This wheel is awkwardly placed: its axis stands on top of a fixed plastic hood, while its teeth have to work down beside that hood.

Heights are from the underside of the teeth. The driving pinion has 10 teeth, module 0.3, 20°, profile shift +0.4, stands 9.15 mm away and spans -0.35 to 1.55. The hood is 7.2 mm across up to 1.75, then 3.4 across up to 4.35, where the gear rests. A steel pinion with a toothed stub, 4.57 across and 1.7 long, starts at 4.35 and must be held by the wheel. On the driving pinion's axis, another pinion of 6.45 mm starts at 1.55, and a large wheel passes over at 6.4. This gear can rise by 0.2.

It carries at most 0.148 N m, in grease. 200,000 a year.

The shape follows from the hood: a toothed rim at the bottom, and a cup that rises over the hood to reach the steel pinion.

The rim has 2 x 9.15 / 0.3 - 10 = 51 teeth with a -0.4 shift. At 0.148 N m they carry 19 N, on a 1.2 mm face that stays inside the driving pinion's length.

The cup's 8 mm bore clears the hood by 0.4. Its outside is 10.4, which leaves 0.7 to the neighbouring pinion and a 1.2 mm wall. The roof is 1.7 thick, as long as the stub, whose teeth bite into a 4.5 mm bore over about 1.1 mm between the lead-ins. The top ends at 6.05. When the gear has risen by 0.2, it still passes the wheel above by 0.15.

A cup can't be blanked from strip, so it is turned from C360 bar. Outside and bore are cut in one holding, which keeps the teeth true to the pinion; the cup is sunk in a second, and the rim is then hobbed.

The model, in build123d:

```python
"""Second wheel. A toothed rim on a cup, which covers the deck's hood."""

import math
from build123d import *

LEAD_IN = 0.3
PRESSURE_ANGLE = 20
WHEEL_2 = (51, 0.3, -0.4, 0.04)
GEAR_GAP = 0.35
WHEEL_2_T, WHEEL_2_BORE = 1.2, 4.5
CUP_D, CUP_BORE, CUP_ROOF = 10.4, 8, 1.7
OUTPUT_T = 4.5
CUP_H = WHEEL_2_T + GEAR_GAP + OUTPUT_T
UP = (Align.CENTER, Align.CENTER, Align.MIN)


def tip_d(gear):
    teeth, module, shift, _ = gear
    return module * (teeth + 2 + 2 * shift)


def gear_outline(gear):
    """Involute teeth, the first on +x."""
    # The fillet that the hob leaves in each root is not drawn
    teeth, module, shift, thinning = gear
    alpha = math.radians(PRESSURE_ANGLE)
    pitch_r, tip_r = teeth * module / 2, tip_d(gear) / 2
    base_r, root_r = pitch_r * math.cos(alpha), tip_r - 2.25 * module
    thickness = module * (math.pi / 2 + 2 * shift * math.tan(alpha)) - thinning

    def flank(r, centre, side):
        roll = math.acos(min(base_r / r, 1))
        half = thickness / (2 * pitch_r) + (math.tan(alpha) - alpha) - (math.tan(roll) - roll)
        return r * math.cos(centre + side * half), r * math.sin(centre + side * half)

    start_r = max(base_r, root_r)
    radii = (start_r, (start_r + tip_r) / 2, tip_r)
    with BuildLine() as tooth:
        for side in (-1, 1):
            ThreePointArc(*(flank(r, 0, side) for r in radii))
            if root_r < start_r:
                Line(flank(root_r, 0, side), flank(start_r, 0, side))
        RadiusArc(flank(tip_r, 0, -1), flank(tip_r, 0, 1), -tip_r)
        RadiusArc(flank(root_r, 0, 1), flank(root_r, 2 * math.pi / teeth, -1), -root_r)
    with BuildSketch() as outline:
        make_face([place * edge for place in PolarLocations(0, teeth) for edge in tooth.edges()])
    return outline.sketch


def half_section(points):
    """A closed (radius, z) outline to revolve about z."""
    with BuildSketch(Plane.XZ) as section:
        Polygon(*points, align=None)
    return section.sketch


def top_edges(part):
    return part.faces().sort_by(Axis.Z)[-1].outer_wire().edges()


def bore(d, depth, lead=LEAD_IN):
    """The room of a round hole with its lead-in, from its mouth at z = 0 upward."""
    with BuildPart() as room:
        revolve(half_section([(0, 0), (d / 2 + lead, 0), (d / 2, lead), (d / 2, depth), (0, depth)]), Axis.Z)
    return room.part


with BuildPart() as wheel:
    extrude(gear_outline(WHEEL_2), amount=WHEEL_2_T)
    Cylinder(CUP_D / 2, CUP_H, align=UP)
    chamfer(top_edges(wheel), LEAD_IN)
    Cylinder(CUP_BORE / 2, CUP_H - CUP_ROOF, align=UP, mode=Mode.SUBTRACT)
    with Locations((0, 0, CUP_H)):
        add(bore(WHEEL_2_BORE, CUP_H), rotation=(180, 0, 0), mode=Mode.SUBTRACT)

result = wheel.part
```
